An ash tray hangs under a glowing moxa stick. It is a ring gutter, and we need its inner wall, through which the ember's heat shines down on the skin. One per machine, 200 a year.

Heights are from the tray's floor. The floor has a 23 mm hole in the middle. The gutter's outer wall has a bore of 43 mm. A bought gauze cone for a 25 mm tube pushes over the top of the inner wall and stands 12.2 mm above it. The igniter's underside is at 25 mm, and the cone must not touch it. One stick leaves about 9.7 cm³ of ash, which has to stay below the gauze.

The wall is welded to the floor, takes the ember's radiant heat for a whole stick, and is shaken to loosen ash.

Two limits settle the height. Between a 25 mm tube and the 43 mm outer wall the gutter has 961 mm² of floor, so 9.7 cm³ of ash needs at least 10.1 mm. The cone and the igniter allow at most 25 − 12.2 = 12.8 mm. I choose 11 mm, which holds 10.6 cm³ and leaves 1.8 mm under the igniter.

With a 1 mm wall the bore is 23 mm, flush with the hole in the floor, so no step catches ash or blocks the heat. Stainless 304 stands the heat and welds well to a thin floor.

It is simply a length sawn from standard tube, deburred and polished: a bright bore reflects part of the ember's heat down to the skin instead of soaking it up.

The model, in build123d:

```python
"""Tray collar."""

from functools import cache
from build123d import *

TUBE_T = 1
COLLAR_D = 25
COLLAR_HEIGHT = 11


def turned(profile):
    """The solid of a half section, given as (diameter, z)."""
    return Solid.revolve(Face(Wire.make_polygon([(d / 2, 0, z) for d, z in profile])), 360, Axis.Z)


def annulus(outer, bore, low, high, edge=0.0):
    if not edge:
        return turned([(bore, low), (outer, low), (outer, high), (bore, high)])
    e = 2 * edge
    return turned([(bore + e, low), (outer - e, low), (outer, low + edge), (outer, high - edge), (outer - e, high), (bore + e, high), (bore, high - edge), (bore, low + edge)])


def cut(*solids):
    add(list(solids), mode=Mode.SUBTRACT)


def drill(holes):
    cut(*[hole.solid() for hole in holes])


def round_tube(d, wall, low, high, holes=()):
    with BuildPart() as tube:
        add(annulus(d, d - 2 * wall, low, high))
        if holes:
            drill(holes)
    return tube.part


@cache
def make_tray_collar():
    """Inner wall of the gutter, which holds 10.6 cm3 below the gauze: the ash of a whole stick. Its bright bore mirrors the ember to the skin."""
    return round_tube(COLLAR_D, TUBE_T, 0, COLLAR_HEIGHT)


result = make_tray_collar()
```
